- Holds a mapping camera and a laser rangefinder just inside a drone's belly, both looking down.
- Datum: the camera's axis and the belly's outer face. The rangefinder's axis is 55 mm aft.
- The belly is almost flat here; it rises about 1 mm towards the front. Skin and glue take up to 1.08 mm.
- Both units rest 8 mm above the outer face. Their fixing ears are 50 mm apart across the camera and 32 mm apart across the rangefinder. Each ear is 2 mm thick and takes a 2.2 × 6.5 mm screw.
- A lens hood with a 34 mm neck comes up round the camera's axis and must be held in line with it.
- The rangefinder's 22 mm barrel passes down through the belly.
- Masses: 75 g and 14 g, at 3 g on landing.
- Need: 100 a year.

The load is tiny: 0.075 × 9.81 × 3 = 2.2 N for the camera. What matters is that both units and the hood stay in line, so one piece carries all three.

It is printed in PA12, because its foot has to follow the belly's slight rise while its top stays flat and level. That leaves a pad about 7 mm high.

Each opening has a ring round it, 3 mm wider in radius than the part that passes through. The bores are 34.3 and 22.3 mm, which leaves 0.15 mm all round for adhesive or play. A 22 mm wide bridge joins the rings and fixes the 55 mm between the axes.

The ears are 7 mm wide, with 1.7 mm pilot holes for thread-forming screws. The holes are 5.6 mm deep and stop about 1 mm above the foot, so no screw reaches the skin.

The part in build123d (millimetres):

```python
"""Sensor bracket. Bonded inside the belly, round the lens hood's neck and the rangefinder's barrel.

Drawn in the drone's own frame, y aft and z up: the camera's axis is at x = 0, y = -288, and the belly's outer face at z = -102.
"""

import functools
import math
from bisect import bisect
from build123d import *

GLUE = 0.18  # glue line between a skin and what is bonded to it
FIT = 0.3  # play of printed and laser-cut pieces
PILOT = 1.7  # for the 2.2 thread-forming screws
BODY_WALL = 0.9
LINING = BODY_WALL + GLUE  # whatever is bonded inside lies this far under the outer face, clear of the thickest wall
BODY_DRAFT = 1.5
BODY_ROWS = [
    (-602, 4, 64, 71, 67.5, 0.8, 0.8, 0.8, 0.8),
    (-599, 10, 58, 76, 67.5, 0.8, 0.8, 0.8, 0.8),
    (-592, 17, 49, 81, 67.5, 0.8, 0.8, 0.8, 0.8),
    (-578, 25, 36, 85, 67.5, 0.8, 0.8, 0.8, 0.8),
    (-540, 43, 6, 88, 66, 0.8, 0.8, 0.7, 0.8),
    (-480, 71, -33, 91, 60, 0.68, 0.72, 0.55, 0.8),
    (-420, 99, -67, 92, 47, 0.47, 0.56, 0.42, 0.7),
    (-365, 123, -90, 92, 25, 0.36, 0.5, 0.33, 0.55),
    (-338, 132, -98, 92, 12, 0.33, 0.52, 0.3, 0.5),
    (-310, 136, -101, 92, 3, 0.31, 0.55, 0.29, 0.46),
    (-280, 136, -102, 92, 0, 0.29, 0.55, 0.29, 0.46),
    (150, 136, -102, 92, 0, 0.29, 0.55, 0.29, 0.46),
    (260, 136, -102, 84, 0, 0.29, 0.5, 0.32, 0.5),
    (320, 134, -102, 74, 0, 0.29, 0.5, 0.36, 0.55),
    (360, 127, -100, 63, 0, 0.35, 0.52, 0.42, 0.6),
    (395, 111, -88, 48, 0, 0.48, 0.6, 0.5, 0.7),
    (420, 86, -61, 32, 0, 0.6, 0.7, 0.6, 0.8),
    (431, 56, -31, 17, 0, 0.7, 0.8, 0.7, 0.8),
    (435, 20, -8, 5, 0, 0.8, 0.8, 0.8, 0.8),
]
BODY_CUTS = (-602, -599.6, -596, -590.5, -583, -573, -560, -543, -522, -498, -472, -446, -420, -396, -374, -355, -338, -322, -306, -290, -273, -254, -230, -200, -160, -110, -55, 0, 55, 105,
             150, 190, 226, 258, 286, 310, 331, 350, 366, 380, 392, 403, 412, 419, 424.5, 428.5, 431.5, 433.3, 434.4, 435)
SHOULDER_Y, HALF_WIDTH, BELLY, BACK = BODY_ROWS[10][:4]
MAPPER_Y = -288
HOOD_NECK_D = 34
RANGER_Y = -233
RANGER_D = 22
SENSOR_SHELF = -94
MAPPER_SCREWS = 50
RANGER_SCREWS = 32


def between(rows, x):
    """The row at x, on curves through the given rows that never overshoot them."""
    k = min(max(bisect([r[0] for r in rows], x) - 1, 0), len(rows) - 2)
    rate = lambda j, i: (rows[j + 1][i] - rows[j][i]) / (rows[j + 1][0] - rows[j][0])

    def slope(j, i):
        p, q = rate(max(j - 1, 0), i), rate(min(j, len(rows) - 2), i)
        return 2 * p * q / (p + q) if p * q > 0 else 0

    h = rows[k + 1][0] - rows[k][0]
    t = (x - rows[k][0]) / h
    return (x, *((1 + 2 * t) * (1 - t) ** 2 * rows[k][i] + t * (1 - t) ** 2 * h * slope(k, i) + t * t * (3 - 2 * t) * rows[k + 1][i] + t * t * (t - 1) * h * slope(k + 1, i) for i in range(1, len(rows[0]))))


def inset(rings, wall, along):
    """Rings of points moved by wall along the normal of the surface that they span. The first and last stay square to along."""
    out = []
    for i, ring in enumerate(rings):
        row = []
        for j, p in enumerate(ring):
            ways = [(b - a).normalized() for a, b in zip(ring[max(j - 1, 0):j + 1], ring[max(j, 1):j + 2])]
            normal = (ways[0] + ways[-1]).cross(rings[min(i + 1, len(rings) - 1)][j] - rings[max(i - 1, 0)][j]).normalized()
            if i in (0, len(rings) - 1):
                normal -= along * normal.dot(along)
            row.append(p + normal * wall)
        out.append(row)
    return out


def arch(y, side, past):
    """Control points of the body's upper (1) or lower (-1) half section at y; it runs on by past beyond the parting line."""
    _, half, belly, back, mid, *shares = between(BODY_ROWS, y)
    depth, wide, high = (back - mid, *shares[2:]) if side > 0 else (mid - belly, *shares[:2])
    lean, cx, cz = math.tan(math.radians(BODY_DRAFT)), wide * half, high * depth
    wall = [-past, 0, (depth - cz) * 0.6, depth - cz, depth - cz * (0.5 + 0.28 * high)]
    quarter = [(half - lean * h, h) for h in wall] + [(half - cx * (0.5 + 0.28 * wide), depth), (half - cx, depth), ((half - cx) * 0.8, depth)]
    return [Vector(x, y, mid + side * h) for x, h in quarter + [(0, depth)] + [(-x, h) for x, h in quarter[::-1]]]


def closed_bspline(points):
    spans = len(points) - 3
    curve = Edge.make_bspline(points, [0] * 3 + list(range(spans + 1)) + [spans] * 3, 3)
    return Wire([curve, Edge.make_line(points[-1], points[0])])


@functools.cache
def trunk(side, wall=0.0):
    """Half the body without its stubs, wall inside the outer face."""
    rings = [arch(y, side, 6 if wall else 5) for y in BODY_CUTS]
    if wall:
        rings[1:-1] = inset(rings, side * wall, Vector(0, 1, 0))[1:-1]
        for end, shift in ((0, wall), (-1, -wall)):
            rings[end] = [p + Vector(0, shift, 0) for p in rings[end]]
    return Solid.make_loft([closed_bspline(ring) for ring in rings])


def opening(us, vs, radius=0.0, mode=Mode.SUBTRACT):
    """A rectangle between those pairs of coordinates, in the sketch in hand."""
    with Locations(((us[0] + us[1]) / 2, (vs[0] + vs[1]) / 2)):
        size = abs(us[1] - us[0]), abs(vs[1] - vs[0])
        RectangleRounded(*size, radius, mode=mode) if radius else Rectangle(*size, mode=mode)


MAPPER_HOLES = [(way * MAPPER_SCREWS / 2, MAPPER_Y) for way in (1, -1)]
RANGER_HOLES = [(way * RANGER_SCREWS / 2, RANGER_Y) for way in (1, -1)]

with BuildPart() as bracket:
    with BuildSketch(Plane.XY.offset(BELLY)):
        for y, d, spread in ((MAPPER_Y, HOOD_NECK_D, MAPPER_SCREWS), (RANGER_Y, RANGER_D, RANGER_SCREWS)):
            with Locations((0, y)):
                Circle(d / 2 + 3)
                SlotCenterToCenter(spread, 7)
        opening((-RANGER_D / 2, RANGER_D / 2), (MAPPER_Y, RANGER_Y), mode=Mode.ADD)
        for y, d in ((MAPPER_Y, HOOD_NECK_D), (RANGER_Y, RANGER_D)):
            with Locations((0, y)):
                Circle((d + FIT) / 2, mode=Mode.SUBTRACT)
    extrude(amount=SENSOR_SHELF - BELLY)
    add(trunk(-1, LINING), mode=Mode.INTERSECT)
    with Locations(*((x, y, SENSOR_SHELF) for x, y in MAPPER_HOLES + RANGER_HOLES)):
        Hole(PILOT / 2, 5.6)

result = bracket.part
```
